Printers clamp each screen frame in their press with two hand screws, and this is the grip of those screws.

- The screw is an M10 steel stud. Its upper end is a hexagon head, 13 mm across flats and 6 mm high, on a 9 mm neck 5 mm long. The grip must hold this end for good, both in turning and in pulling.
- Torque by hand: 2 Nm, often with wet or inky fingers.
- Screwed fully down, the grip's lower end meets a nut rim 0.7 mm above a flat steel jaw. Fingers must still get round it there.
- The next grip is 150 mm away.
- It is wiped with water and mild solvent.
- Eight per press, or 16,000 a year.

Wet fingers need something to push against, so the grip is a five-lobed star, 53 mm across the circle of its tips. There, 2 Nm takes 2,000 / 26.4 = 76 N, shared among the fingers.

It is moulded in bakelite round the stud's end. The material is hard and resists ink and solvent. The buried hexagon cannot turn, and the narrower neck below it keeps it from pulling out. The head sits from 8 to 14 mm above the lower end, with 12 mm of material over it and nearly 5 mm round its corners.

A boss, 25 mm across and 13 mm high, lifts the lobes off the jaw and leaves room for fingertips. Above it the lobes are 10 mm deep at the rim, under a 3 mm dome. Lobes and boss taper slightly away from the plane where they meet, so that the two halves of the mould part there.

The model, in CadQuery:

```python
"""Knob."""

from math import cos, hypot, radians, sin
import cadquery as cq

KNOB_D, KNOB_LOBES, LOBE_H, DOME_H, KNOB_BOSS_D, KNOB_BOSS_H = 54, 5, 10, 3, 25, 13
STAR = [(32, 6), (18, 14)]  # a tip and a hollow of the star: corner's distance from the axis, and its rounding
STUD_D = 10
STUD_L = 60
STUD_THREAD = 63
STUD_WIRE = 9
STUD_SUNK = 8
STUD_HEAD = 13
STUD_HEAD_H = 6


def rounded_star():
    """The star's outline on z = 0, its corners rounded."""
    step = radians(180 / KNOB_LOBES)
    corners = [cq.Vector(at * cos(i * step), at * sin(i * step), 0) for i, (at, _) in enumerate(STAR * KNOB_LOBES)]
    outline = cq.Wire.makePolygon(corners, close=True)
    for at, r in STAR:
        outline = outline.fillet2D(r, [v for v in outline.Vertices() if abs(hypot(v.X, v.Y) - at) < 0.001])
    return outline


def stud_body():
    """M10 stud with a hexagon that keys it in the knob; z = 0 is the lower end of its thread, STUD_L below the knob."""
    thread = cq.Workplane("XY").circle(STUD_D / 2).extrude(STUD_THREAD)
    wire = cq.Workplane("XY").circle(STUD_WIRE / 2).extrude(STUD_L + STUD_SUNK)
    head = (
        cq.Workplane("XY")
        .workplane(offset=STUD_L + STUD_SUNK)
        .polygon(6, STUD_HEAD / cos(radians(30)))
        .extrude(STUD_HEAD_H)
    )
    return thread.union(wire).union(head)


def knob_body():
    """Five-lobed star knob, its boss's end on z = 0."""
    top = KNOB_BOSS_H + LOBE_H
    star = rounded_star()
    sections = [
        star.moved(cq.Location((0, 0, KNOB_BOSS_H))),
        star.scale(0.98).moved(cq.Location((0, 0, top + DOME_H + 1))),  # drafted
    ]
    lobes = cq.Workplane(obj=cq.Solid.makeLoft(sections, True))
    dome_r = ((KNOB_D / 2) ** 2 + DOME_H**2) / (2 * DOME_H)
    dome = (
        cq.Workplane("XZ")
        .moveTo(0, top + DOME_H)
        .radiusArc((KNOB_D / 2, top), dome_r)
        .lineTo(KNOB_D / 2, 0)
        .lineTo(0, 0)
        .close()
        .revolve(360, (0, 0, 0), (0, 1, 0))
    )
    boss = (
        cq.Workplane("XZ")
        .polyline([(0, 0), (KNOB_BOSS_D / 2 - 0.5, 0), (KNOB_BOSS_D / 2, KNOB_BOSS_H), (0, KNOB_BOSS_H)])
        .close()
        .revolve(360, (0, 0, 0), (0, 1, 0))
    )
    return lobes.intersect(dome).union(boss)


result = knob_body().cut(stud_body().translate((0, 0, -STUD_L)))
```
